This part carries the drives, cell, electronics and head of a 0.4 kg indoor camera car; 50,000 are needed a year. From the floor (z), the centre plane (x) and the head's tilt axis (y, rearward), it holds gearmotors on a line at y -28, z 16.5, whose mounts seat at x ±21.5; 4 mm idler pins with 3 mm ends at y 39, z 16.5, their shoulders at x ±28.55, each loaded with 10 N at x ±37.8; a cell of 18.6 x 68 mm across the car at y 9.5, z 16.5; a circuit board 37.6 mm wide at z 23, from y 20 to 48.3; the head's screws at x ±21.5, y -19 and 26.3, z 34.4; and side plates that stop at x ±52.9, but for two arms each, which reach through the walls to screws under this part at x ±15.5, y -4.5 and 22. Toothed rubber tracks 26 mm wide run round it, centred at x ±37.8, with the lower tooth tips at z 4.2, and a camera drum turns about z 63; its front has a radius of 42.2 mm, and its back is cut away to clear the cell.

So many positions must agree that I make them in one ABS moulding. Motors, cell and pins all lie across the car, so a slide on each side forms the outside of the 2 mm walls and all their bores; the main halves form the 1.6 mm floor and what stands on it.

The cell reaches into both track loops. I run a closed tube out to each side plate, so that rubber can't rub on the cell. A skid under it sits less than 1 mm above the teeth and backs the ground run over a door strip.

At the wall, the idler's 10 N acts on a lever of 16.3 mm, or 163 N mm. A cross of ribs ties the pin's boss to a ring 18.8 mm across, which spreads this into the wall. The pin's shoulder stops 2 mm inside the boss. The front bumpers, which house the motors, are hollowed to a 43.3 mm radius and leave the drum 1.1 mm.

CAD program (build123d, mm):

```python
"""Chassis."""

from functools import cache
from math import radians, sqrt, tan
from build123d import *

DRAFT = 0.6
PILOT_R = 0.8  # hole for a 2 mm thread-forming screw
BOSS_R = 2.1
LEAD_IN = 0.3
BALL_Z = 63
DRUM_R = 42.2
DRUM_ROOM = 1.1  # between the drum and the bumpers
FENDER_OUT = 55.6
DECK_Z = 36
DECK_T = 1.6
FASCIA_Z = 29.6
TAIL_Y = 50
PLATE_T = 2.4
PLATE_SCREWS = [(15.5, -4.5), (15.5, 22)]  # under the floor
ARM_W, ARM_Z, ARM_T, ARM_TIP, ARM_PILOT = 5, 7.9, 2, 12.5, 6.6  # the side plate's arms, at their tips
HEAD_SCREWS = [(s * 21.5, y) for s in (-1, 1) for y in (-19, 26.3)]  # a driver reaches them past the drum
HEAD_PILOT = 6.5
AXLE_Z, FRONT_Y, REAR_Y = 16.5, -28, 39
BUMPER_R, NOSE_SLOT, NOSE_BACK, NOSE_ROOF = 11.8, 4.2, -21.3, (-26.5, 28)
SIDE_X, SIDE_R = 21.5, 12.3
FLOOR_Z, FLOOR_T = 11, 1.6
TRACK_X = 37.8
GUIDE_W = 3
TOOTH_L = 6.3
SKID_SIDE = [(-15, 5.9), (-9, 4.9), (20, 4.9), (26, 5.9), (26, 7.3), (20, 6.9), (-9, 6.9), (-15, 7.3)]  # carries the ground run over a sill
HUB_R = 3.5
IDLER_HUB = -7
MOUNT_SCREW_Z = 8.3
TUNNEL_R = 10
PIN_D = 4
IDLER_PLAY = 0.25
PIN_END_D, PIN_SUNK = 3, 2  # the knurled end, and how deep its shoulder sits in the boss
TURRET_R, TURRET_WALL = 9.4, 1.3  # the ribbed ring round the idler's boss
CELL_Y = 9.5
TUBE_R, TUBE_WALL = 9.5, 1.15  # takes the largest cell, 18.6 across; the wall at the mouth
DUCT_W = 4.4
DUCT_H = 1.6
DUCT_LEAN = 45
LEAD_D, LEAD_CLIP = 0.8, (15.2, -9, 19)  # the motors' leads
BASE_BOARD_Z = 23
BASE_BOARD_T = 1.6
BASE_BOARD_X = 18.8
BASE_SCREWS = [(-15.4, 37), (15.4, 37)]
USB_X, USB_W, USB_PLUG_W = 8, 9.6, 13  # USB-C socket; its plug's grip is 12.35 x 6.5
SWITCH_X = -8
SWITCH_TRAVEL = 2
CHARGE_LAMP_X, CHARGE_LAMP_W = 16.5, 1.6
SLOPE = tan(radians(DRAFT))
BASE_FACE = BASE_BOARD_Z + BASE_BOARD_T
SIDE_IN = SIDE_X - 2
IDLER_SEAT = TRACK_X + IDLER_HUB - IDLER_PLAY
PIN_SHOULDER_X = IDLER_SEAT - PIN_SUNK
PLATE_FACE = FENDER_OUT - 0.3
PLATE_BACK = PLATE_FACE - PLATE_T
ADD, CUT, KEEP = Mode.ADD, Mode.SUBTRACT, Mode.INTERSECT
ON_BASE = (Align.CENTER, Align.CENTER, Align.MIN)


def point(axis, level, u, v):
    return Vector({"x": (level, u, v), "y": (u, level, v), "z": (u, v, level)}[axis])


def across(axis, level):
    return {"x": Plane.YZ.offset(level), "y": Plane.XZ.offset(-level), "z": Plane.XY.offset(level)}[axis]


def draw_out(sketch, axis, start, end, taper=0, mode=ADD):
    """Extrudes a sketch that lies at start as far as end; it narrows by the taper."""
    way = point(axis, 1 if end > start else -1, 0, 0)
    faces = [face if face.normal_at().dot(way) > 0 else -face for face in sketch.faces()]
    extrude(faces, abs(end - start), dir=way, taper=taper, mode=mode)


def prism(axis, start, end, corners, taper=0, mode=ADD, radius=0):
    with BuildSketch(across(axis, start)) as outline:
        Polygon(*corners, align=None)
        if radius:
            fillet(outline.vertices(), radius)
    draw_out(outline.sketch, axis, start, end, taper, mode)


def block(axis, start, end, u0, u1, v0, v1, taper=0, mode=ADD, radius=0):
    u0, u1, v0, v1 = *sorted((u0, u1)), *sorted((v0, v1))
    prism(axis, start, end, [(u0, v0), (u1, v0), (u1, v1), (u0, v1)], taper, mode, radius)


def rounds(axis, start, end, places, radius, end_radius=None, mode=ADD):
    """Pins, bosses or holes from start to end; conical if the end has a radius of its own."""
    way, length = point(axis, 1 if end > start else -1, 0, 0), abs(end - start)
    with Locations(*[Plane(point(axis, start, u, v), z_dir=way).location for u, v in places]):
        if end_radius is None:
            Cylinder(radius, length, align=ON_BASE, mode=mode)
        else:
            Cone(radius, end_radius, length, align=ON_BASE, mode=mode)


def bosses(axis, top, root, places, radius=BOSS_R):
    rounds(axis, top, root, places, radius, radius + abs(root - top) * SLOPE)


def pilots(axis, top, floor, places, mode=CUT):
    """Cored holes for thread-forming screws, with a lead-in."""
    rounds(axis, top, floor, places, PILOT_R, PILOT_R - abs(floor - top) * SLOPE * 0.9, mode)
    rounds(axis, top, top + (LEAD_IN if floor > top else -LEAD_IN) * 1.5, places, PILOT_R + LEAD_IN, PILOT_R - LEAD_IN / 2, mode)


def tube_bore(x):
    return TUBE_R + (x - SIDE_IN) * SLOPE


def beside_cell(across_it, out):
    """A place in the duct for the cell's leads, as (y, z)."""
    way = Vector(across_it, out).rotate(Axis.Z, -DUCT_LEAN)
    return (CELL_Y + way.X, AXLE_Z + way.Y)


def duct(start, end, grow, radius, mode=ADD):
    """The duct's outline, grown by a wall or shrunk by a clearance; it narrows from its start."""
    grow += (start - SIDE_IN) * SLOPE
    half, top = DUCT_W / 2 + grow, TUBE_R + DUCT_H + grow
    prism("x", start, end, [beside_cell(-half, 7), beside_cell(half, 7), beside_cell(half, top), beside_cell(-half, top)], DRAFT, mode, radius)


def arms(start, end, room, mode=ADD):
    """The side plate's two arms, or with room their windows."""
    grow = (start - ARM_TIP) * SLOPE + room
    for _, y in PLATE_SCREWS:
        block("x", start, end, y - ARM_W / 2 - grow, y + ARM_W / 2 + grow, ARM_Z - grow, ARM_Z + ARM_T + grow, DRAFT, mode, 0.4 + grow)


MOUNT_SCREWS = [(FRONT_Y, AXLE_Z - MOUNT_SCREW_Z), (FRONT_Y, AXLE_Z + MOUNT_SCREW_Z)]
TUNNEL_END = NOSE_SLOT + 2.1
WALL_TOP = DECK_Z - DECK_T
ARM_SEAT = ARM_Z + ARM_T + 0.05


@cache
def side_cores():
    """What is cored from the right side: the motor's tunnel, its screw holes, the cell's tube and duct, the arms' windows and the idler pin's hole."""
    with BuildPart() as cores:
        with BuildSketch(across("x", SIDE_X)) as tunnel:
            with Locations((FRONT_Y, AXLE_Z)):
                Circle(TUNNEL_R)
            for y, z in MOUNT_SCREWS:
                with Locations((y, z + (z - AXLE_Z) / 2)):
                    SlotCenterToCenter(MOUNT_SCREW_Z, 3.7, rotation=90, mode=CUT)
        draw_out(tunnel.sketch, "x", SIDE_X, TUNNEL_END, DRAFT)
        rounds("x", SIDE_X, TUNNEL_END + 1, MOUNT_SCREWS, PILOT_R, PILOT_R - 0.14)
        through = SIDE_IN - 0.2
        rounds("x", PLATE_BACK, through, [(CELL_Y, AXLE_Z)], tube_bore(PLATE_BACK), tube_bore(through))
        rounds("x", PLATE_BACK, PLATE_BACK - 2 * LEAD_IN, [(CELL_Y, AXLE_Z)], tube_bore(PLATE_BACK) + LEAD_IN, tube_bore(PLATE_BACK) - LEAD_IN)
        duct(PLATE_BACK, through, 0, 0.55)
        arms(SIDE_X, through, 0.2)
        idler = [(REAR_Y, AXLE_Z)]
        rounds("x", IDLER_SEAT, through, idler, PIN_END_D / 2 - 0.02)
        rounds("x", IDLER_SEAT, PIN_SHOULDER_X, idler, PIN_D / 2)
        rounds("x", IDLER_SEAT, IDLER_SEAT - 2 * LEAD_IN, idler, PIN_D / 2 + LEAD_IN, PIN_D / 2 - LEAD_IN)
    return cores.part


def nose_slot(start, mode):
    prism("y", start, 0, [(-NOSE_SLOT - 0.18, 0), (NOSE_SLOT + 0.18, 0), (NOSE_SLOT - 0.14, 30), (-NOSE_SLOT + 0.14, 30)], mode=mode)


def tail_notches(mode):  # for the charging socket, the switch and the charge lamp
    for x, width in ((USB_X, USB_W), (SWITCH_X, 5 + SWITCH_TRAVEL), (CHARGE_LAMP_X, CHARGE_LAMP_W)):
        prism("y", TAIL_Y - 1.7, TAIL_Y + 1, [(x - width / 2, BASE_FACE - 0.1), (x + width / 2, BASE_FACE - 0.1), (x + width / 2 + 0.1, 30), (x - width / 2 - 0.1, 30)], mode=mode)
    block("z", 30, BASE_FACE - 2, USB_X - USB_PLUG_W / 2, USB_X + USB_PLUG_W / 2, TAIL_Y - 0.45, TAIL_Y + 1, DRAFT, mode)  # room for the plug's grip


@cache
def make_chassis():
    floor, foot = FLOOR_Z + FLOOR_T, AXLE_Z - SIDE_R
    tail = lambda z: TAIL_Y - (FASCIA_Z - 0.1 - z) * SLOPE
    with BuildPart() as wall:
        with BuildSketch(across("x", SIDE_X)) as side:
            Polygon((FRONT_Y, foot), (tail(foot), foot), (TAIL_Y, FASCIA_Z - 0.1), (TAIL_Y - 2, FASCIA_Z - 0.1), (TAIL_Y - 2.2, WALL_TOP), (FRONT_Y - 5, WALL_TOP), (FRONT_Y - 5.2, AXLE_Z), align=None)
            fillet(side.vertices().group_by(Axis.Y)[0].sort_by(Axis.X)[-1], 6)
            with Locations((FRONT_Y, AXLE_Z)):
                Circle(SIDE_R)
        draw_out(side.sketch, "x", SIDE_X, SIDE_IN - 1)
        rounds("z", WALL_TOP, WALL_TOP - 8, HEAD_SCREWS[2:], BOSS_R + 0.1)
        prism("y", -60, 60, [(0, 0), (SIDE_IN + 0.12, 0), (SIDE_IN, FLOOR_Z), (SIDE_IN, floor), (SIDE_IN + 0.25, 36), (0, 36)], mode=CUT)
    with BuildPart() as bumper:
        rear = FRONT_Y + BUMPER_R
        under = (FRONT_Y + sqrt(BUMPER_R**2 - (AXLE_Z - FLOOR_Z) ** 2), FLOOR_Z)
        with BuildSketch(across("x", SIDE_X)) as drum:
            with BuildLine():
                ThreePointArc((rear, AXLE_Z), (FRONT_Y - BUMPER_R, AXLE_Z), under)
                Polyline(under, (rear + 0.08, FLOOR_Z), (rear, AXLE_Z))
            make_face()
        draw_out(drum.sketch, "x", SIDE_X, NOSE_SLOT - 1)
        nose_slot(-60, CUT)
        with Locations((0, 0, BALL_Z)):  # room for the drum
            Sphere(DRUM_R + DRUM_ROOM, rotation=(0, 90, 0), mode=CUT)
        prism("y", NOSE_BACK + 1, 0, [(0, floor), (NOSE_SLOT + 0.1, floor), (NOSE_SLOT + 0.3, 30), (0, 30)], mode=CUT)
    with BuildPart() as half:
        add(wall.part)
        add(bumper.part)
        back = [(NOSE_BACK, FLOOR_Z), (NOSE_BACK + 1.7, FLOOR_Z), (NOSE_BACK + 1.4, 24.3), NOSE_ROOF, (NOSE_ROOF[0] - 0.05, NOSE_ROOF[1] - 1.6), (NOSE_BACK - 0.2, 23.4)]
        prism("x", 0, NOSE_SLOT + 1, back)
        # Floor, rear wall and the cell's trough
        block("z", FLOOR_Z, floor, 0, SIDE_IN + 1, NOSE_BACK + 1, TAIL_Y - 1)
        prism("x", 0, SIDE_IN + 1, [(TAIL_Y - 1.7, FLOOR_Z), (tail(FLOOR_Z), FLOOR_Z), (TAIL_Y, FASCIA_Z - 0.1), (TAIL_Y - 1.4, FASCIA_Z - 0.1)])
        with BuildSketch(Plane.YZ) as trough:
            with Locations((CELL_Y, AXLE_Z)):
                Circle(TUBE_R + 1.5)
            with Locations((CELL_Y, FLOOR_Z + 0.5)):
                Rectangle(30, 10, align=(Align.CENTER, Align.MAX), mode=KEEP)
        draw_out(trough.sketch, "x", 0, SIDE_IN + 1)
        rounds("x", 0, SIDE_IN, [(CELL_Y, AXLE_Z)], TUBE_R - 0.05, mode=CUT)
        # The cell's tube, closed all round, with the duct's roof and the track's skid
        bosses("x", PLATE_BACK, SIDE_X, [(CELL_Y, AXLE_Z)], tube_bore(PLATE_BACK) + TUBE_WALL)
        duct(SIDE_X, PLATE_BACK, TUBE_WALL + 2 * (PLATE_BACK - SIDE_X) * SLOPE, 1.8)
        prism("x", SIDE_X, TRACK_X + GUIDE_W / 2 + TOOTH_L + 1, SKID_SIDE, DRAFT)
        # The idler's boss, ribbed to a wide ring that spreads its load to floor and rear wall
        idler, ring = [(REAR_Y, AXLE_Z)], TURRET_R - TURRET_WALL
        bosses("x", IDLER_SEAT - 0.5, SIDE_X, idler, TURRET_R)
        rounds("x", IDLER_SEAT, SIDE_X, idler, ring, ring - 0.1, CUT)
        for wide, high in ((ring + 0.5, TURRET_WALL / 2), (TURRET_WALL / 2, ring + 0.5)):
            block("x", SIDE_X, IDLER_SEAT - 0.5, REAR_Y - wide, REAR_Y + wide, AXLE_Z - high, AXLE_Z + high, DRAFT)
        bosses("x", IDLER_SEAT, SIDE_X, idler, HUB_R)
        add(side_cores(), mode=CUT)
        block("z", 30, 18, 8, 13, -21.8, -14, DRAFT, CUT)  # way for the motor's leads
        x, y, z = LEAD_CLIP  # a notched rib keeps them clear of the drum
        block("z", floor, z + 2, x - 2.5, SIDE_IN + 1, y - 0.65, y + 0.65, DRAFT)
        block("z", z + 2, z - LEAD_D, x - LEAD_D, x + LEAD_D, y - 2, y + 2, DRAFT, CUT)
        # Bosses and ledges for the base board
        bosses("z", BASE_BOARD_Z, floor, BASE_SCREWS[1:])
        x, y = BASE_SCREWS[1]  # its rib also braces the wall behind the idler
        block("z", floor, BASE_BOARD_Z - 0.5, x, SIDE_IN + 1, y - 1.2, y + 0.1, DRAFT)
        pilots("z", BASE_BOARD_Z, floor, BASE_SCREWS[1:])
        for y in (23, 46):
            block("z", floor, BASE_BOARD_Z, BASE_BOARD_X - 1.3, SIDE_IN + 1, y - 0.65, y + 0.65, DRAFT)
        pilots("z", WALL_TOP, WALL_TOP - HEAD_PILOT, HEAD_SCREWS[2:])
        # Blind bosses for the side plate's screws
        bosses("z", ARM_SEAT + ARM_PILOT + 1.2, floor, PLATE_SCREWS)
        bosses("z", ARM_SEAT, FLOOR_Z, PLATE_SCREWS)
        pilots("z", ARM_SEAT, ARM_SEAT + ARM_PILOT, PLATE_SCREWS)
    with BuildPart() as chassis:
        add(half.part)
        mirror(about=Plane.YZ)
        tail_notches(CUT)
    return chassis.part


result = make_chassis()
```
